Under each of a quadcopter's four folding arms, one piece closes the wire channel and makes the arm click into place, open and folded; that is 400,000 a year. Distances are from the hinge axis, heights from the arm's underside. The channel is 9.1 mm wide out to 11 and widens to 9.7 by 17. At 19 there is a 4.1 mm boss for a 1.7 mm screw, its face at +1.5. The motor's housing begins at 22. The arm swings over a fixed plate at -0.2, whose rim, 6.9 to 8 from the axis, has two radial notches, 0.5 deep with 35° flanks and a floor 0.5 wide. Four leads lie above. The arm must not rattle when open.

Cover and spring can be one piece if the material bends and slides well, so I mould it in acetal. It is a plate 1.5 mm thick, flush with the arm's underside and held by the one screw at 19 mm.

From the boss inward it is free: a tongue 10.6 mm long that tapers from 1.5 to 0.9 mm, so that it bends along its length and not only at the root. A ridge under its tip reaches 0.9 mm below the arm. In a notch it is still pressed up by 0.2 mm, which takes out the rattle up and down. Between notches it rises 0.7 mm. Even an untapered tongue would then strain by only 1.5 x 1.5 x 0.7 / 9.4² = 1.8 %, and the taper lowers that.

The tongue has about 0.3 mm a side in the channel, so the wall backs it when the notch pushes sideways, but only after those 0.3 mm: nothing except friction would keep a plain cover from turning on its one screw. At 7.5 mm from the axis that is 2.3° of play, and the open arm would rattle sideways. So the cover has four small upright ribs on its edges, a pair at 14 mm and a pair at 21, which fill the channel and press on its walls by 0.06 mm a side.

With both pairs on the screwed end they would stand less than 4 mm apart, and any play that wear gave them would be at least six times as large at the ridge. At 7 mm apart it is three times. The tongue rises by less than 0.1 mm at the inner pair, so the ribs hardly brake it.

The part in FreeCAD (millimetres):

```python
"""Wire cover. Closes the arm's channel. Its inner end is the sprung tongue of the detent, tapered so that it bends evenly.
x runs out along the arm from the hinge axis, z up; the arm's underside lies at z = 20."""

import math
import FreeCAD as App
import Part
from FreeCAD import Vector

CLEAR_D = 1.9
BOSS_D = 4.2
TRAY_TOP_Z = 19.8
NOTCH_DEPTH, NOTCH_FLANK, NOTCH_LAND, DETENT_PRELOAD = 0.5, 35, 0.5, 0.2
ARM_W = 12.4
ARM_Z = 20
COVER_T, TONGUE_TIP_T, COVER_FROM, COVER_TO, COVER_SCREW_X = 1.5, 0.9, 6.3, 21.5, 19
TONGUE_ROOT = COVER_SCREW_X - BOSS_D / 2
ROOT_WALL, ROOT_L, SIDE_WALL = 1.8, 11, 1.5
EDGE_RIBS, EDGE_RIB_D = [(14, 4.75), (21, 4.9)], 0.8  # x, and reach from the middle: they press on the channel's walls, so that the cover can't turn on its screw


def lean(height, draft):
    return height * math.tan(math.radians(draft))


def polygon(*corners):
    return Part.Face(Part.makePolygon([Vector(*c) for c in corners + corners[:1]]))


def detent_profile(x, tip_z, z):
    """The ridge of a detent, or its notch."""
    half = NOTCH_LAND / 2 + (z - tip_z) / math.tan(math.radians(NOTCH_FLANK))
    return polygon((x, -NOTCH_LAND / 2, tip_z), (x, NOTCH_LAND / 2, tip_z), (x, half, z), (x, -half, z))


half, tip_half = ARM_W / 2 - SIDE_WALL - 0.1, ARM_W / 2 - ROOT_WALL - 0.2
cover = polygon(
    (COVER_FROM, -tip_half, ARM_Z), (ROOT_L, -tip_half, ARM_Z), (TONGUE_ROOT + 1, -half, ARM_Z), (COVER_TO, -half, ARM_Z),
    (COVER_TO, half, ARM_Z), (TONGUE_ROOT + 1, half, ARM_Z), (ROOT_L, tip_half, ARM_Z), (COVER_FROM, tip_half, ARM_Z),
).extrude(Vector(0, 0, COVER_T))

ribs = []
for x, reach in EDGE_RIBS:
    for side in (1, -1):
        y = side * (reach - EDGE_RIB_D / 2)
        ribs.append(Part.makeCylinder(EDGE_RIB_D / 2, 1, Vector(x, y, ARM_Z)))
        ribs.append(Part.makeCone(EDGE_RIB_D / 2, EDGE_RIB_D / 2 - lean(0.3, 30), 0.3, Vector(x, y, ARM_Z + 1)))  # lead-in
cover = cover.multiFuse(ribs).removeSplitter()

taper = polygon(
    (COVER_FROM, -ARM_W / 2, ARM_Z + TONGUE_TIP_T),
    (TONGUE_ROOT, -ARM_W / 2, ARM_Z + COVER_T),
    (COVER_FROM, -ARM_W / 2, ARM_Z + COVER_T),
).extrude(Vector(0, ARM_W, 0))
cover = cover.cut(taper)

ridge = detent_profile(COVER_FROM, TRAY_TOP_Z - NOTCH_DEPTH - DETENT_PRELOAD, ARM_Z).extrude(Vector(1.9, 0, 0))
cover = cover.fuse(ridge)

cover = cover.cut(Part.makeCylinder(CLEAR_D / 2, COVER_T, Vector(COVER_SCREW_X, 0, ARM_Z)))

result = cover.removeSplitter()
Part.show(result)
```
